So that every film strip winds evenly tight, each of two shafts drives its cores through 53 slipping rings at 25 mm pitch; this is the body of one ring, 6,360 a year. It runs on a 59.94 mm shaft that turns about 80 rpm faster, and three oiled felt strips in the shaft, 10 mm wide, press on it with 375 N in all and drive it with about 2 Nm, while a roll puts up to 270 N on it. Round it sits a 0.3 mm spring band, 18 mm wide and 75 mm across outside, with eight flats 71.2 mm apart inside and two opposite barbs that reach 0.7 mm inward; the band grips a core of 76.2 mm bore and must neither turn nor slide off as rolls are pushed on and off.

At 6,360 a year a press tool pays, and sintered steel can be filled with oil for a bore that always slips. The bore is sized to 60 mm by pressing a polished mandrel through the sintered ring, before the oil goes in. It isn't honed, as that would smear the pores shut and leave grit in them.

The band's seat has the same eight flats, 71.0 mm apart, so the 2 Nm passes by shape and the band can't turn. A flange 2 mm thick and 74.5 mm across stops the band when a roll is pushed off. It stays below the band's 75 mm, so the core never rubs on it. For the other direction, two pockets 10 mm across and 1 mm deep catch the barbs. They lie across the pressing direction and are milled after sintering with a flat-ended 10 mm cutter, as a drill's point would go 3 mm deeper.

Beside the flange a land of 67 mm touches the next ring. It stays inside that ring's band, which is 71.2 mm across its flats, so neighbouring rings can slip at different speeds. The whole ring is 25 mm wide, to suit the pitch.

The part in build123d (millimetres):

```python
"""Inner ring."""

import math
from functools import cache
from build123d import *

def polar(r, angle, about=(0, 0)):
    return (about[0] + r * math.cos(math.radians(angle)), about[1] + r * math.sin(math.radians(angle)))


ring_w = 25
ring_d = 75
ring_land = 6
ring_land_d = 67
band_t, band_w, band_sides, band_flat = 0.3, ring_w - ring_land - 1, 8, 16  # the outer ring is a spring band on eight lobes
band_lobe = ring_d / 2 - band_t - band_flat / 2 / math.sin(math.pi / band_sides)
band_seat = band_lobe + band_flat / 2 / math.tan(math.pi / band_sides)
band_play, ring_flange, barb_pocket = 0.1, (74.5, 2), (10, 1)  # the flange takes the push of a roll that is doffed, and two barbs that of a core going on
barb_turns = (135, 315)
body_d = 60


def radial(r, z, angle=90):
    """At radius r from a piece's axis, with z outward."""
    return Location(Plane((*polar(r, angle), z), x_dir=(0, 0, 1), z_dir=(*polar(1, angle), 0)))


standing = (Align.CENTER, Align.CENTER, Align.MIN)


def boss(spots, d, z0, z1, plane=Plane.XY, mode=Mode.ADD):
    with Locations(*[plane.location * Pos(u, v, min(z0, z1)) for u, v in spots]):
        Cylinder(d / 2, abs(z1 - z0), align=standing, mode=mode)


def drill(spots, d, z0, z1, plane=Plane.XY):
    boss(spots, d, z0, z1, plane, Mode.SUBTRACT)


def cross_hole(d, r0, r1, z, angle=90):
    drill(centre, d, r0, r1, Plane(radial(0, z, angle)))


centre = [(0, 0)]


def lobes(over=0):
    """The seat of the outer ring, or an outline so far outside it."""
    with BuildSketch() as sketch:
        RegularPolygon(band_seat + over, band_sides, major_radius=False, rotation=180 / band_sides)
        fillet(sketch.vertices(), band_lobe + over)
    return sketch.sketch


@cache
def make_inner_ring():
    with BuildPart() as part:
        boss(centre, ring_land_d, 0, ring_land)
        boss(centre, ring_flange[0], ring_land - ring_flange[1], ring_land)
        extrude(Pos(0, 0, ring_land) * lobes(-band_play), ring_w - ring_land)
        drill(centre, body_d, 0, ring_w)
        for angle in barb_turns:
            cross_hole(barb_pocket[0], band_seat - band_play - barb_pocket[1], ring_d, ring_land + band_w / 2, angle)
    return part.part


result = make_inner_ring()
```
